An upper deck for a small robot, carrying a scanner above and a computer below.

Datum: midway between two posts, on their tops; x across, y to the rear.
- Posts: 20 square, M6, at (±72, 0).
- Corner brackets: M3 at (±72, 27); tabs 5.8 x 2 at y = 18 and 36.
- Scanner: M2.5 at (±28, 10.5) and (±20, 80.5); its lead goes down.
- Computer: M2.5 at (±43, 8.5) and (±43, 66.5). Its hot heat sink lies at x -32 to 26, y 11 to 50, with its top 11 below the deck.
- Two aerials: 6 mm plugs at (±40, 78.5).
- Display: M2 at x = 52 and 72, y = 88.5 and 102.5.
- A camera sweeps within 86 of (0, -77), 4.5 above the posts' tops; stay below it.
- People lift the robot here with 40 N, or lean on a corner with 50 N.
- 1,500 a year; no sharp edges.

This is a plate with many holes, so it is laser-cut from 2 mm 5052-H32 and bent once; 1,500 a year don't need a press tool. It measures 166 x 122. The 2 mm sheet leaves 2.5 under the passing camera.

A hand on a rear corner bends the strip beside the middle window, 39 wide at a tab slot and 70 from the edge: 50 x 70 / (39 x 2² / 6) = 135 MPa, below the yield of about 190. The front edge is bent down into a lip 16 deep, which stiffens it for lifting. Bent upward, the lip would stand in the camera's way.

A 74 x 54 window over most of the heat sink lets warm air out and the scanner's lead through. Slots of 6.8 x 3 take the brackets' tabs with play, and the two bracket holes are countersunk for their screws. The countersinks are 6.3 wide, as far as the cone of a standard M3 head runs out, so the screws lie flush; 5.6 would leave them up to (6.3 - 5.6) / 2 = 0.35 proud. The free corners are rounded, and the deck is anodised green. The laser leaves the cut edges square, and hands that lift the robot meet them, so the blank is tumbled before it is bent, until its edges are broken by about 0.3.

The part in CadQuery (millimetres):

```python
"""Lidar deck. The brief's datum lies at (0, POST_Y, 0); z = 0 is the sheet's underside, on the posts' tops.

The blank is tumbled before it is bent, to an edge break of about 0.3 that isn't drawn."""

import cadquery as cq

SIDES = (1, -1)  # left, right
T = 2
CLEAR = {2: 2.2, 2.5: 2.7, 3: 3.4, 4: 4.5, 5: 5.5, 6: 6.6}  # clearance holes
POST = 20
POST_X = 72
POST_Y = 173.5
BRACKET_HOLE = 17
SUNK_HEAD = 6.3  # the cone of a standard M3 head runs out to this width
BRACKET_TAB, BRACKET_TABS = (5.8, 2, 1.5), (8, 26)
TOP_W, TOP_YS, TOP_LIP, TOP_WINDOW, TOP_WINDOW_Y = 166, (159, 281), 16, (74, 54), 216
AERIAL_AT = (40, 252)
LIDAR_Y = 212
LIDAR_FEET = [(s * x, y) for s in SIDES for x, y in ((28, -28), (20, 42))]  # RPLIDAR A1: 56 and 40 apart, 70 between the pairs
COMPUTER_X = -3
COMPUTER_Y = 218
COMPUTER_HOLES = [(s * 43 - COMPUTER_X, y) for s in SIDES for y in (-36, 22)]  # Jetson Nano: 86 x 58, with the header outside them
DISPLAY_AT, DISPLAY_HOLES = (62, 269), [(x, y) for x in (-10, 10) for y in (-7, 7)]


def both(*points):
    """The points, and their mirror images in x."""
    return [(s * x, y) for s in SIDES for x, y in points]


def make_lidar_deck():
    front, bracket_y = TOP_YS[0] + 2 * T, POST_Y + POST / 2 + BRACKET_HOLE
    deck = (
        cq.Workplane("YZ")
        .moveTo(TOP_YS[1], 0)
        .lineTo(TOP_YS[1], T)
        .lineTo(front, T)
        .tangentArcPoint((TOP_YS[0], -T), relative=False)
        .lineTo(TOP_YS[0], T - TOP_LIP)
        .lineTo(TOP_YS[0] + T, T - TOP_LIP)
        .lineTo(TOP_YS[0] + T, -T)
        .tangentArcPoint((front, 0), relative=False)
        .close()
        .extrude(TOP_W / 2, both=True)
        .edges("|Z and >Y")
        .fillet(8)
        .edges("|Y and <Z")
        .fillet(2)
    )
    window = cq.Workplane("XY").center(0, TOP_WINDOW_Y).rect(*TOP_WINDOW).extrude(T).edges("|Z").fillet(3)
    tabs = (
        cq.Workplane("XY")
        .pushPoints(both(*[(POST_X, POST_Y + POST / 2 + d) for d in BRACKET_TABS]))
        .rect(BRACKET_TAB[0] + 1, BRACKET_TAB[1] + 1)
        .extrude(T)
        .edges("|Z")
        .fillet(0.5)
    )
    return (
        deck.cut(window)
        .cut(tabs)
        .faces(">Z")
        .workplane(origin=(0, 0, T))
        .pushPoints(both((POST_X, POST_Y), AERIAL_AT))
        .hole(CLEAR[6])
        .pushPoints(both((POST_X, bracket_y)))
        .cskHole(CLEAR[3], SUNK_HEAD, 90)  # countersinks for the brackets' screws
        .pushPoints([(x, LIDAR_Y + y) for x, y in LIDAR_FEET] + [(COMPUTER_X + x, COMPUTER_Y + y) for x, y in COMPUTER_HOLES])
        .hole(CLEAR[2.5])
        .pushPoints([(DISPLAY_AT[0] + x, DISPLAY_AT[1] + y) for x, y in DISPLAY_HOLES])
        .hole(CLEAR[2])
    )


result = make_lidar_deck()
```
